An ornament for the sides of a robot's head: a lever that seems to link the ear with the jaw and the brow. Nothing moves it.

Datum is the ear's centre, x forward and z up, in mm. A 10 mm square bar runs through the datum, across the head. On the bar's end sit the ear, 92 mm across, and just inboard of that a toothed wheel, 80 mm across and 8 mm thick. The lever goes behind the wheel, where 6 mm is free before the brow's shell, and is glued to the wheel's inner face. The jaw's round hub is centred at (73, -45) and lies deeper, 18 mm in from the bar's end. The rear part of the brow passes (-20, 67).

Two a year, one for each side of the head.

With 6 mm of room and no load, a flat plate is the natural form: 3 mm 6061-T6, laser-cut and painted. It leaves 3 mm to the brow. Being flat, one shape can be turned over for the other side.

The ear covers everything within 46 mm, so the arms must reach past that to be seen. One points at the jaw's hub and ends 61 mm out, the other rises toward the brow and ends 68 mm out. They taper from a 14 mm hub radius to tips of 9 and 7 mm radius, so they read as a forged lever. A 9 mm hole in the jaw arm's tip suggests a pivot.

A 10.3 mm square hole fits the bar and holds the angle; the glue on the wheel takes up its play and keeps the lever from sliding along the bar. At its corners 6.7 mm of hub remains.

The model, in CadQuery:

```python
"""Ear lever. An ornament behind the ear, with one arm toward the jaw's hub and one toward the brow.
Drawn flat from the ear's centre: x is forward, y is up (the brief's z), and the thickness runs along z."""

import math
import cadquery as cq

EAR_BAR = 10
EAR_LEVER_T = 3


def polar(r, degrees, centre=(0, 0)):
    return centre[0] + r * math.cos(math.radians(degrees)), centre[1] + r * math.sin(math.radians(degrees))


def tangents(wheels):
    """For wheels (x, y, r), counter-clockwise: the angle at which a band leaves each for the next."""
    return [math.degrees(math.atan2(b[1] - a[1], b[0] - a[0]) - math.asin((b[2] - a[2]) / math.dist(a[:2], b[:2]))) - 90 for a, b in zip(wheels, wheels[1:] + wheels[:1])]


def band(wheels):
    """The outline of a band that is drawn tight round wheels (x, y, r)."""
    leave = tangents(wheels)
    outline = cq.Workplane("XY").moveTo(*polar(wheels[0][2], leave[-1], wheels[0]))
    for k, (a, b) in enumerate(zip(wheels, wheels[1:] + wheels[:1])):
        middle, end = [polar(a[2], leave[k - 1] + f * ((leave[k] - leave[k - 1]) % 360), a) for f in (0.5, 1)]
        outline = outline.threePointArc(middle, end).lineTo(*polar(b[2], leave[k], b))
    return outline.close()


tips = (44, -28, 9), (-12, 60, 7)
piece = cq.Workplane("XY")
for tip in tips:
    piece = piece.union(band([(0, 0, 14), tip]).extrude(EAR_LEVER_T))

piece = piece.cut(cq.Workplane("XY").rect(EAR_BAR + 0.3, EAR_BAR + 0.3).extrude(EAR_LEVER_T))
piece = piece.cut(cq.Workplane("XY").center(*tips[0][:2]).circle(9 / 2).extrude(EAR_LEVER_T))

result = piece
```
